An indoor power strip needs its earthed front, sides and ends, 20,000 a year; heights run from the lower end, depths from the face, in mm. Centred 3.3 right of the middle, ten snap-in outlets (bodies 32×48.6, catching 1.5 deep) sit at 131, 255, 319, 443, 507, 813, 877, 1001, 1065 and 1189, and four on M3 screws 46.5 apart (bodies 29.6×37) at 193, 381, 939 and 1127; M3 screws at ±15 hold trays at 91, 557, 773 and 1239, and at ±14 a breaker box, wired through the face, at 1463 and 1579; an M4 stud clinches at 17 right, 1601.5 up; a 19.1×16.8 double-D bushing, 22 deep in the top end, takes 100 N of cord pull. A rear channel of 1.21 sheet, 1619.3 long, 52.78 wide and 22.9 to 43.9 deep, nests inside, with M3 threads 31 deep at 443, 970 and 1340 and plain holes 12.7 from each end.

One folded sheet gives front, sides and both ends a common earth without a joint. I use DC01 steel, 1.21 mm, punched on a turret, folded on a brake and powder coated; with about 0.12 mm of coat it still fits under the outlets' 1.5 mm catch.

The windows are 32.3 × 48.9 and 30 × 37.4 mm, which leaves the bodies 0.15 to 0.2 mm a side before the coat. Threads are cut in collars drawn 1.1 mm inward, so an M3 screw gets 2.3 mm of thread instead of 1.2. The breaker wiring passes a 40 × 80 mm opening.

The outside is 55.6 mm wide, 0.2 mm a side over the nested channel. Near the ends that channel has only plain holes, so each end wall carries two ears that stand inside its legs and hold the threads. Reliefs at the end folds keep the corners from tearing. The stud's hole is a plain 4.0 mm.

The part in FreeCAD (millimetres):

```python
"""Front channel, drawn lying on its back: x to the right, y up from the lower end, z out of the face, so depths are negative."""

import math
import FreeCAD as App
import Part
from FreeCAD import Vector

LENGTH, WIDTH, DEPTH = 1619.3, 55.6, 43.9
T, BEND_R = 1.21, 1.2  # 18 gauge sheet
GAP = 0.2  # between nested legs: two coats of powder take 0.12, and the legs spring shut under the screws
REAR_WIDTH, REAR_FLANGE = WIDTH - 2 * (T + GAP), 21
RELIEF = T + BEND_R + 0.6  # a bend's relief, from the outer face
END_DEPTH, END_NECK = DEPTH - T - 0.3, 47  # the end walls are folded from the front face, and so share its earth
END_WIDE = (3.7, DEPTH - REAR_FLANGE - 0.4)  # from and to what depth they fill the front channel
EAR_SPAN = REAR_WIDTH - 2 * (T + GAP)
EAR_LENGTH, EAR_DEPTH, EAR_R = 17.5, (24, 40), 2
END_TONGUE = EAR_SPAN - 2 * RELIEF  # closes the end between the rear channel's bends
SEAM_Z, END_SCREW = -31, 12.7
SEAM_Y = (443, 970, 1340)
END_Y = (END_SCREW, LENGTH - END_SCREW)
M3 = 3
M4 = 4
COLLAR = 1.1  # height of the tapped M3 collars
SINK_D, SINK_HOLE = 5.5, 3.7  # for undercut flat head screws
TRAY_HOLES = [(x, y) for y in (91, 557, 773, 1239) for x in (-15, 15)]
STUD_AT = (17, 1601.5)  # the earth stud; it clinches in a plain, sharp hole of its thread's size
GRIP_HOLE = (19.1, 16.8)  # diameter and flats, for a strain relief bushing on an 11 cord
BOX_Y = 1521
BOX_SCREWS = [(x, y) for y in (-58, 58) for x in (-14, 14)]
BOX_OPENING = (40, 80, 3)
OUTLET_X = 3.3
TWIN_STEP, C19_STEP = 64, 62
BANK_STEPS = (0, C19_STEP, C19_STEP, TWIN_STEP, C19_STEP, C19_STEP, TWIN_STEP)
BANK = [sum(BANK_STEPS[:i + 1]) for i in range(len(BANK_STEPS))]  # twin, C19, twin, twin, C19, twin, twin
BANK_TOP, BANK_BOTTOM = 1189, 131  # bank 2 runs the other way
TWIN_Y = [y for i in (0, 2, 3, 5, 6) for y in (BANK_TOP - BANK[i], BANK_BOTTOM + BANK[i])]
C19_Y = [y for i in (1, 4) for y in (BANK_TOP - BANK[i], BANK_BOTTOM + BANK[i])]
TWIN_WINDOW = (32.3, 48.9)
C19_WINDOW = (30, 37.4, 4.7)
C19_SCREW = 46.5 / 2  # its collar keeps two thicknesses from the window


def section(points, bends):
    """A closed face through the points; bends gives the centres of the sides that are quarter circles."""
    edges = []
    for i, start in enumerate(points):
        end = points[(i + 1) % len(points)]
        if i in bends:
            centre = bends[i]
            middle = centre + (start + end - centre * 2) * math.sqrt(0.5)
            edges.append(Part.Arc(start, middle, end).toShape())
        else:
            edges.append(Part.LineSegment(start, end).toShape())
    return Part.Face(Part.Wire(edges))


def u_section(width, rim):
    """The section of a folded channel whose outer face lies at y = 0, and whose legs end at rim."""
    x, r = width / 2, T + BEND_R
    left, right = Vector(-x + r, r, 0), Vector(x - r, r, 0)
    points = [
        Vector(-x, rim, 0),
        Vector(-x, r, 0),
        Vector(-x + r, 0, 0),
        Vector(x - r, 0, 0),
        Vector(x, r, 0),
        Vector(x, rim, 0),
        Vector(x - T, rim, 0),
        Vector(x - T, r, 0),
        Vector(x - r, T, 0),
        Vector(-x + r, T, 0),
        Vector(-x + T, r, 0),
        Vector(-x + T, rim, 0),
    ]
    return section(points, {1: left, 3: right, 7: right, 9: left})


def runs_along(edge, axis):
    return abs(edge.tangentAt(edge.FirstParameter).dot(axis)) > 0.99


def window(x, y, width, height):
    """Cutter for a window in the front face."""
    return Part.makeBox(width, height, T, Vector(x - width / 2, y - height / 2, -T))


def rounded_window(x, y, width, height, radius):
    """Cutter for a window with round corners in the front face."""
    block = window(x, y, width, height)
    return block.makeFillet(radius, [e for e in block.Edges if runs_along(e, Vector(0, 0, 1))])


def collars(part, places, way):
    """Tapped collars, drawn out of the face on which the places lie, in the direction way."""
    studs = [Part.makeCylinder((M3 + T) / 2, COLLAR, p, way) for p in places]
    holes = [Part.makeCylinder(M3 / 2, T + COLLAR, p - way * T, way) for p in places]
    return part.fuse(studs).cut(holes)


C19_SCREWS = [(OUTLET_X, y + dy) for y in C19_Y for dy in (-C19_SCREW, C19_SCREW)]
FOOT_SCREWS = [(x, BOX_Y + y) for x, y in BOX_SCREWS]
SIDE_SCREWS = [(y, SEAM_Z) for y in SEAM_Y + END_Y]


def end_wall():
    """An end of the front channel, at y = 0: its fold, a plate between the sides, and two ears inside the rear channel."""
    r = T + BEND_R
    x = -END_NECK / 2
    centre = Vector(x, r, -r)
    fold = section(
        [
            Vector(x, RELIEF, 0),
            Vector(x, r, 0),
            Vector(x, 0, -r),
            Vector(x, 0, -END_WIDE[0]),
            Vector(x, T, -END_WIDE[0]),
            Vector(x, T, -r),
            Vector(x, r, -T),
            Vector(x, RELIEF, -T),
        ],
        {1: centre, 5: centre},
    ).extrude(Vector(END_NECK, 0, 0))
    plate = Part.makeBox(
        REAR_WIDTH, T, END_WIDE[1] - END_WIDE[0], Vector(-REAR_WIDTH / 2, 0, -END_WIDE[1])
    )
    ears = (
        u_section(EAR_SPAN, EAR_LENGTH)
        .extrude(Vector(0, 0, EAR_DEPTH[1] - EAR_DEPTH[0]))
        .translated(Vector(0, 0, -EAR_DEPTH[1]))
    )
    corners = [
        e
        for e in ears.Edges
        if abs(e.CenterOfMass.y - EAR_LENGTH) < 1e-4 and runs_along(e, Vector(1, 0, 0))
    ]
    ears = ears.makeFillet(EAR_R, corners)
    tongue = Part.makeBox(
        END_TONGUE, T, END_DEPTH - END_WIDE[1], Vector(-END_TONGUE / 2, 0, -END_DEPTH)
    )
    wall = fold.fuse([plate, tongue, ears])
    for s in (-1, 1):
        inside = Vector(s * (EAR_SPAN / 2 - T), END_SCREW, SEAM_Z)
        wall = collars(wall, [inside], Vector(-s, 0, 0))
    return wall


channel = (
    u_section(WIDTH, DEPTH)
    .rotated(Vector(0, 0, 0), Vector(1, 0, 0), -90)
    .extrude(Vector(0, LENGTH, 0))
)
cutters = [window(OUTLET_X, y, *TWIN_WINDOW) for y in TWIN_Y]
cutters.append(Part.makeCylinder(M4 / 2, T, Vector(*STUD_AT, -T)))
cutters += [window(0, y, WIDTH - 2 * (T + BEND_R), 2 * RELIEF) for y in (0, LENGTH)]  # bend reliefs
cutters += [rounded_window(OUTLET_X, y, *C19_WINDOW) for y in C19_Y]
cutters.append(rounded_window(0, BOX_Y, *BOX_OPENING))
channel = channel.cut(cutters)

wall = end_wall()
far_wall = wall.rotated(Vector(0, 0, 0), Vector(0, 0, 1), 180).translated(Vector(0, LENGTH, 0))
channel = channel.fuse([wall, far_wall])

diameter, flats = GRIP_HOLE
grip = Part.makeCylinder(
    diameter / 2, T, Vector(0, LENGTH - T, -DEPTH / 2), Vector(0, 1, 0)
).common(
    Part.makeBox(2 * diameter, T, flats, Vector(-diameter, LENGTH - T, -DEPTH / 2 - flats / 2))
)
channel = channel.cut(grip)

channel = collars(
    channel,
    [Vector(x, y, -T) for x, y in TRAY_HOLES + C19_SCREWS + FOOT_SCREWS],
    Vector(0, 0, -1),
)

sinks = []
for s in (-1, 1):
    inward = Vector(-s, 0, 0)
    for y, z in SIDE_SCREWS:
        place = Vector(s * WIDTH / 2, y, z)
        sinks.append(
            Part.makeCylinder(SINK_HOLE / 2, T, place, inward).fuse(
                Part.makeCone(SINK_D / 2, 0, SINK_D / 2, place, inward)
            )
        )
channel = channel.cut(sinks)

result = channel.removeSplitter()
Part.show(result)
```
